- An upright on a prism table, along which a folded spring leaf slides down to hold the prism.
- Datum: the table's top face. The top plate is aluminium, 4 mm thick and 91 mm across; the part stands 40 mm from its centre. Another plate lies 15 mm below, and levelling can bring it 2 mm nearer.
- The leaf has two eyes, each 5.3 mm wide, that cock and bite on the part. The upper eye stands 20 mm above the top of the prism, and prisms are up to 35 mm high.
- Worst load: a 30 N sideways knock at the top, with no lasting bend.
- It must not work loose as the leaf is moved, yet unscrew for packing.
- 600 a year, handled daily with bare fingers.

With a 35 mm prism the upper eye sits 55 mm up, so the post stands 58 mm high with a domed end. A 5 mm rod slides in the 5.3 mm eyes and lets them tilt and grip.

The weak place is the thread's root at the plate. There 30 N at 57 mm gives 1.7 N m, and an M5 core of 4.0 mm sees about 270 MPa. C45 steel yields near 340 MPa, so it holds; annealed 303 stainless steel, near 240, would bend.

The M5 thread reaches 8 mm below the table's face: 4 mm in the plate, then room for a thin lock nut, still well clear of the plate beneath.

The top 13 mm carry a diamond knurl for screwing it in, cut below the surface so that the eyes still pass. It is turned, then nickel- and chrome-plated against rust, with the thread masked.

The model, in CadQuery:

```python
"""Prism post."""

from math import cos, pi, radians, sqrt
import cadquery as cq

TABLE_T = 4
ROD_D = 5
ROD_H = 58
ROD_KNURL = 13
ROD_IN = TABLE_T + 4  # screwed through the top plate, with a lock nut under it


def diamond_knurl(d, z0, z1, pitch=1, depth=0.2):
    """The pits of a diamond knurl, in staggered rows."""
    count, rise = round(pi * d / pitch), pitch * cos(radians(30))
    x = d / 2 + 0.02
    mouth = [(x, 0.44 * pitch, 0), (x, 0, 0.88 * rise), (x, -0.44 * pitch, 0), (x, 0, -0.88 * rise)]
    tip = (d / 2 - depth, 0, 0)
    outlines = [mouth] + [[mouth[i - 1], mouth[i], tip] for i in range(4)]
    faces = [cq.Face.makeFromWires(cq.Wire.makePolygon(points, close=True)) for points in outlines]
    pit = cq.Solid.makeSolid(cq.Shell.makeShell(faces))
    return [
        pit.moved(cq.Location((0, 0, z0 + row * rise), (0, 0, 1), (k + row / 2 + 0.25) * 360 / count))
        for row in range(1, int((z1 - z0) / rise))
        for k in range(count)
    ]


def dome_point(d, z, rise):
    """A point midway out on a spherical crown that stands on z."""
    radius = ((d / 2) ** 2 + rise**2) / (2 * rise)
    return (d / 4, z + rise - radius + sqrt(radius**2 - (d / 4) ** 2))


post = (
    cq.Workplane("XZ")
    .moveTo(0, -ROD_IN)
    .lineTo((ROD_D - 1) / 2, -ROD_IN)
    .lineTo(ROD_D / 2, 0.5 - ROD_IN)
    .lineTo(ROD_D / 2, ROD_H - 1)
    .threePointArc(dome_point(ROD_D, ROD_H - 1, 1), (0, ROD_H))
    .close()
    .revolve(360, (0, 0, 0), (0, 1, 0))
)
post = post.cut(cq.Compound.makeCompound(diamond_knurl(ROD_D, ROD_H - ROD_KNURL, ROD_H - 1)))

result = post
```
